Your part carries a small LED board and the plug receptacle that feeds it. It slides along the optical axis to focus the light.

Datum: the front face of the plate it slides through, with depth counted inward.
- Guide: 22 mm bore, 21 deep in all.
- The LED's spot must sit at 6.1 depth in mid travel, with at least 2 mm of travel each way and a stop at both ends.
- A locking M3 screw reaches in from one side at 3 depth and presses with about 500 N. It mustn't raise burrs that jam the slide.
- Board: 15.5 across, 1.6 thick, spot 1 mm above its face, M2 screws at ±5.2. Two 1.2 mm wires leave its back.
- Receptacle, on the outer end: flange 23 across, three M2 screws on an 18 circle. Its body is 13.5 across, and it reaches 7 in with its cups. The board's wires, 48 mm long each, must fit behind it.

Plugging in pushes with 50 N. 200 a year.

It is a shaft with a pocket at each end, so it is turned from 6061-T6 bar and finished on the mill. The 21.9 outside slides in the 22 bore.

The inner well, 16 across, seats the board 23.5 from the outer end. Board and LED add 2.6, which puts the spot at 26.1. With 20 of the holder standing out in front, that is the 6.1 depth asked for. The outer bore, 14 across and 19.5 deep, takes the receptacle's body and the looped wires. A 4 mm floor between the two holds the board's screws, and a 13 x 6.35 slot passes the wires.

The locking screw bears in a closed keyway, 1.5 deep, so its marks stay below the sliding face. At 11 long it lets a 3 mm screw travel 4 each way, and its ends are the stops. In mid travel the screw presses mostly over the solid floor; towards the inner end only 1.45 of wall lies under it, which is to be tested.

The model, in FreeCAD:

```python
"""Lamp holder. z = 0 is its outer end and z runs inward; in mid travel the plate's front face lies at z = 20."""

from math import cos, radians, sin
import FreeCAD as App
import Part
from FreeCAD import Vector

PITCH = {2: 0.4, 2.5: 0.45, 3: 0.5, 4: 0.7, 5: 0.8}


def pair(x, y):
    return [(-x, y), (x, y)]


def circle_of(pcd, count, start):
    angles = [radians(start + 360 * i / count) for i in range(count)]
    return [(pcd / 2 * cos(a), pcd / 2 * sin(a)) for a in angles]


PLATE_T = 6
SEAT_Z = 33
FOCUS_L = 32.9
HOLDER_D, HOLDER_L, HOLDER_OUT, HOLDER_EDGE = 21.9, 33, 20, 0.5
FOCUS_TRAVEL, KEYWAY_W, KEYWAY_H = 4, 3.2, 1.5
KEYWAY_L, KEYWAY_X, KEYWAY_Z = 2 * FOCUS_TRAVEL + 3, HOLDER_D / 2 - KEYWAY_H, HOLDER_OUT + PLATE_T / 2
BOARD_T = 1.6
LED_SPOT_Z = 1
BOARD_Z = HOLDER_OUT + PLATE_T + SEAT_Z - FOCUS_L - LED_SPOT_Z - BOARD_T
SOCKET_D, SOCKET_L, WELL_D, WIRE_SLOT_L, WIRE_SLOT_W = 14, BOARD_Z - 4, 16, 13, 6.35
BOARD_SCREWS = pair(5.2, 0)
RIM_PCD = 18
RIM_THREAD = 5.5
X, Y, Z = Vector(1, 0, 0), Vector(0, 1, 0), Vector(0, 0, 1)


def drilled(m, thread):
    """Depth of the tap drill under a blind thread."""
    return thread + 2 * PITCH[m]


def blind_tap(m, thread):
    bore = Part.makeCylinder(m / 2, thread)
    return bore.fuse(Part.makeCylinder((m - PITCH[m]) / 2, drilled(m, thread)))


def slot(centre, along, across, length, width):
    """Face of a round-ended slot, length measured over its ends."""
    tip = along * (length / 2)
    end = along * ((length - width) / 2)
    side = across * (width / 2)
    a, b = centre - end + side, centre + end + side
    c, d = centre + end - side, centre - end - side
    outline = [
        Part.LineSegment(a, b),
        Part.Arc(b, centre + tip, c),
        Part.LineSegment(c, d),
        Part.Arc(d, centre - tip, a),
    ]
    return Part.Face(Part.Wire([g.toShape() for g in outline]))


holder = Part.makeCylinder(HOLDER_D / 2, HOLDER_L)
top_edge = [e for e in holder.Edges if e.CenterOfMass.z > HOLDER_L - 0.01]
holder = holder.makeChamfer(HOLDER_EDGE, top_edge)
holder = holder.cut(Part.makeCylinder(SOCKET_D / 2, SOCKET_L))
holder = holder.cut(Part.makeCylinder(WELL_D / 2, HOLDER_L - BOARD_Z, Vector(0, 0, BOARD_Z)))

wire_slot = slot(Vector(0, 0, 0), Y, X, WIRE_SLOT_L, WIRE_SLOT_W)
holder = holder.cut(wire_slot.extrude(Z * BOARD_Z))

keyway = slot(Vector(KEYWAY_X, 0, KEYWAY_Z), Z, Y, KEYWAY_L, KEYWAY_W)
holder = holder.cut(keyway.extrude(X * (2 * KEYWAY_H)))

for x, y in BOARD_SCREWS:
    holder = holder.cut(Part.makeCylinder(2 / 2, HOLDER_L, Vector(x, y, 0)))
for x, y in circle_of(RIM_PCD, 3, -90):
    holder = holder.cut(blind_tap(2, RIM_THREAD).translated(Vector(x, y, 0)))

result = holder.removeSplitter()
Part.show(result)
```
